- Turns the roller carrier of a peristaltic spray pump: 2 N m at 550 rpm, 4 N m at peak.
- Levels are in mm below the gear case's top face, where a lid closes the case.
- 3.5 to 11.4: plastic gear wheel, with a hole of 8.06 mm and two flats 5.65 mm apart.
- 11.5 to 16.5: ball bearing, bore 8 mm, fixed in the housing.
- 17.7 to 21.7: lip seal for 8 mm.
- 22 to 53: roller carrier, bore 10.04 mm with one flat 4.22 mm from the axis.
- 54 to 59: second bearing, bore 8 mm, in a cover that users pull off to change the tube. The cover leaves 1 mm free below the bearing.
- A burst tube floods the lower end with crop chemicals.
- Needed: 16,000 a year.

Chemicals may reach the shaft, and a lip seal runs on it, so I choose stainless steel; grade 303 also cuts freely on a lathe. It is turned in two chuckings and milled. Then the upper journal is plunge-ground, since turning leaves a fine spiral that can carry liquid past the seal's lip.

The two ends need different fits. The upper journal is 8.006 mm and is pressed into its bearing, which fixes the shaft. The lower one is 7.97 mm and slides, so the cover comes off with its bearing. The carrier slides too, with 0.04 mm of room: the squeezed tube holds it up, but once the tube is out it drops off the shaft unless a hand holds it.

Between them the shaft is 10 mm thick, with one flat 4.2 mm from the axis to drive the carrier. At the top, two flats 5.5 mm apart drive the wheel with 0.15 mm of room. This is the weakest section: taken as a bar of 5.5 × 5.8 mm, it sees about 110 MPa of shear at 4 N m. The top ends 0.8 mm below the lid.

The shaft can only go in from below, so the wheel's flats pass through the lip seal. If their lower ends were square steps, up to 1.25 mm high, they could cut the lip. The lip sinks in over the flats, so a small chamfer would still leave it a square edge to catch on. So each flat ends in a ramp over the full height, at 30° to the axis, from 11.45 to 13.62 mm. The bearing keeps 2.8 mm of full seat below it, and stops the wheel before it touches the ramps. After grinding, the edges of the ramps and the flats' long edges are brushed to a radius of 0.2 mm, with the journal covered from 14 mm down to spare the lip's track. That takes off less than 0.03 mm, so the model shows these edges sharp.

CAD program (CadQuery, mm):

```python
"""Pump shaft."""

import math
import cadquery as cq

SIDES = (1, -1)


def tan(degrees):
    return math.tan(math.radians(degrees))


PARTITION = -21
CHAMBER_LOW = -54
TUBE_Z = (PARTITION + CHAMBER_LOW) / 2
CARRIER_HALF = 15.5
PUMP_BEARING_Z = (-16.5, CHAMBER_LOW - 5)
WHEEL_FLATS, WHEEL_SEAT, CARRIER_FLAT = 5.5, -11.45, 4.2  # across the shaft's two flats for the wheel, where they end, and its flat for the carrier from the axis
WHEEL_RAMP = 30  # degrees from the axis: below each of the wheel's flats a ramp lifts the seal's lip


def wheel_flat(side):
    """What is milled away for one of the wheel's flats and its ramp. Their edges are brushed to a radius of 0.2 after grinding."""
    x, far = WHEEL_FLATS / 2, 6
    return (
        cq.Workplane("XZ")
        .polyline([(side * x, 0), (side * x, WHEEL_SEAT), (side * far, WHEEL_SEAT - (far - x) / tan(WHEEL_RAMP)), (side * far, 0)])
        .close()
        .extrude(6, both=True)
    )


def pump_shaft_profile():
    """The lower journal slides in its bearing, so that the cover lifts off for a change of tube."""
    r, loose, top = 4.003, 3.985, TUBE_Z + CARRIER_HALF
    return [(3.5, -0.8), (r, -1.3), (r, top), (4.6, top), (5, top - 0.4), (5, CHAMBER_LOW), (loose, CHAMBER_LOW), (loose, PUMP_BEARING_Z[1]), (3.5, PUMP_BEARING_Z[1] - 0.5)]


profile = pump_shaft_profile()
shaft = (
    cq.Workplane("XZ")
    .polyline([(0, profile[0][1]), *profile, (0, profile[-1][1])])
    .close()
    .revolve(360, (0, 0), (0, 1))
)
for s in SIDES:
    shaft = shaft.cut(wheel_flat(s))

carrier_flat = (
    cq.Workplane("XY", origin=(CARRIER_FLAT, -6, CHAMBER_LOW))
    .box(6 - CARRIER_FLAT, 12, TUBE_Z + CARRIER_HALF - CHAMBER_LOW, centered=False)
)
shaft = shaft.cut(carrier_flat)

result = shaft
```
